- Closes the top of a 40 mm square air cylinder and carries the position switches.
- Datum: stem axis and cylinder top, heights upwards.
- Cylinder: 32 mm bore, free for 2.5 mm down; M2.5 threads at (9, 16) and (−9, −16) for 16 mm pan-head screws that must reach 4.8 mm down.
- M3 cap screws, heads 5.5 mm across, at (±16, ±16), must come out with the cover on.
- Circuit board: 26 × 22 × 1.6 mm, top face at 7, parts on it up to 10. Screws 2.2 × 6.5 from below at (10, 8) and (−10, −8); 1.6 mm locating holes at (10, −8) and (−10, 8). The switches must stay true to the stem.
- Stem tip: 3.9 mm across, at 10.3 when shut and 15.5 when open; it should show only when open.
- Cable: 4.5 mm, leaves on the −x side, axis at 2.7, fitted without threading.
- Up to 80 °C; 1,500 a year.

Posts, pegs, lugs and a cable grip in one shell are slow to machine but come free from a mould, so the cover is injection-moulded in PA6-GF30. Everything draws along the stem's axis, with 1° of draft on the main walls, which are 1.5 mm thick.

At 13.5 mm high it hides the shut stem by 3.2 mm and lets the open one stand 2 mm proud through a 6 mm hole.

Four lugs on a 31.9 mm circle reach 2 mm into the bore and centre the cover. Two 1.55 mm pegs locate the board, and two posts with 1.75 mm pilot holes take its screws. Switch position thus depends on lugs and pegs, not on screw clearance.

The corner holes are 5.7 mm at their narrowest, so the M3 heads pass. The cable's notch is 4.2 mm wide and open to the rim: the jacket is pressed in from below and gripped by 0.3 mm.

The part in build123d (millimetres):

```python
"""Cover."""

from math import radians, tan
from build123d import *

WIDTH, CORNER_R, EDGE = 40, 3, 0.3
M2_5_CLEAR = 2.9
BOLT_SQUARE = 32
COVER_SCREWS = [(side * 9, side * BOLT_SQUARE / 2) for side in (1, -1)]
CYLINDER_BORE = 32
COVER_H, DRAFT, COVER_R = 13.5, 1, 0.5
SIGHT_D, KEY_HOLE_D, HEAD_HOLE_D, HEAD_DEPTH = 6, 5.7, 5.4, 2.3
NOTCH_W = 4.2
NOTCH_H = 4.8
WALL, SLEEVE, WEB_R = 1.5, 8, 1.5
REGISTER_D, LUG_L, LUG_T, LUG_DEPTH, LUG_ANGLE = CYLINDER_BORE - 0.1, 2, 1.2, 2, 16
POST_D, POST_Z, PILOT_D, PILOT_DEPTH = 4.6, 7, 1.75, 5.5
PEG_POST_D, PEG_D = 2.6, 1.55
BOARD_T = 1.6
BOARD_SCREWS = [(side * 10, side * 8) for side in (1, -1)]  # not on the other diagonal, where a tie holds the cable to the board
BOARD_PEGS = [(x, -y) for x, y in BOARD_SCREWS]
ON_BASE = (Align.CENTER, Align.CENTER, Align.MIN)
HANGING = (Align.CENTER, Align.CENTER, Align.MAX)
BOLTS = [(p.position.X, p.position.Y) for p in GridLocations(BOLT_SQUARE, BOLT_SQUARE, 2, 2)]


def cover_outside():
    with BuildPart() as outside:
        with BuildSketch():
            RectangleRounded(WIDTH, WIDTH, CORNER_R)
        extrude(amount=COVER_H, taper=DRAFT)
        fillet(outside.edges().group_by(Axis.Z)[-1], COVER_R)
        with BuildSketch(Plane.XY.offset(COVER_H)), Locations(*COVER_SCREWS):
            Circle(HEAD_HOLE_D / 2)
        extrude(amount=-HEAD_DEPTH, taper=DRAFT, mode=Mode.SUBTRACT)
    return outside.part


ceiling = COVER_H - WALL
# Hollow, with a sleeve round each screw
with BuildPart() as room:
    with BuildSketch() as outline:
        Rectangle(WIDTH - 2 * WALL, WIDTH - 2 * WALL)
        with Locations(*BOLTS, *COVER_SCREWS):
            Rectangle(SLEEVE, SLEEVE, mode=Mode.SUBTRACT)
        fillet(outline.vertices(), WEB_R)
    extrude(amount=ceiling, taper=DRAFT)
    fillet(room.edges().group_by(Axis.Z)[-1], COVER_R)
with BuildPart() as cover:
    add(cover_outside())
    add(room.part, mode=Mode.SUBTRACT)
    with Locations(*BOLTS):
        Cone(KEY_HOLE_D / 2 + COVER_H * tan(radians(DRAFT)), KEY_HOLE_D / 2, COVER_H, align=ON_BASE, mode=Mode.SUBTRACT)
    with BuildSketch(Plane.XY.offset(COVER_H - HEAD_DEPTH)), Locations(*COVER_SCREWS):
        Circle(M2_5_CLEAR / 2)
    extrude(amount=HEAD_DEPTH - COVER_H, taper=-DRAFT, mode=Mode.SUBTRACT)
    Hole(SIGHT_D / 2)
    # Posts for the board: two take its screws, two locate it by pegs
    spread = (ceiling - POST_Z) * tan(radians(DRAFT))
    with Locations((0, 0, POST_Z)):
        with Locations(*BOARD_SCREWS):
            Cone(POST_D / 2, POST_D / 2 + spread, ceiling - POST_Z, align=ON_BASE)
            Cylinder(PILOT_D / 2, PILOT_DEPTH, align=ON_BASE, mode=Mode.SUBTRACT)
        with Locations(*BOARD_PEGS):
            Cone(PEG_POST_D / 2, PEG_POST_D / 2 + spread, ceiling - POST_Z, align=ON_BASE)
            Cylinder(PEG_D / 2, BOARD_T, align=HANGING)
    # Four ribs, which end in lugs that centre the cover in the cylinder's bore
    with BuildSketch(), PolarLocations(REGISTER_D / 2 - LUG_L, 4, LUG_ANGLE):
        Rectangle(3 * LUG_L, LUG_T, align=(Align.MIN, Align.CENTER))
    extrude(amount=ceiling, taper=-DRAFT / 2)
    with BuildSketch(), PolarLocations(REGISTER_D / 2 - LUG_L, 4, LUG_ANGLE):
        Rectangle(LUG_L, LUG_T, align=(Align.MIN, Align.CENTER))
    extrude(amount=-LUG_DEPTH, taper=DRAFT / 2)
    # Notch for the cable
    with BuildSketch(Plane.YZ.offset(-WIDTH / 2)):
        SlotOverall(2 * NOTCH_H, NOTCH_W, rotation=90)
    extrude(amount=WALL + EDGE, mode=Mode.SUBTRACT)

result = cover.part
```
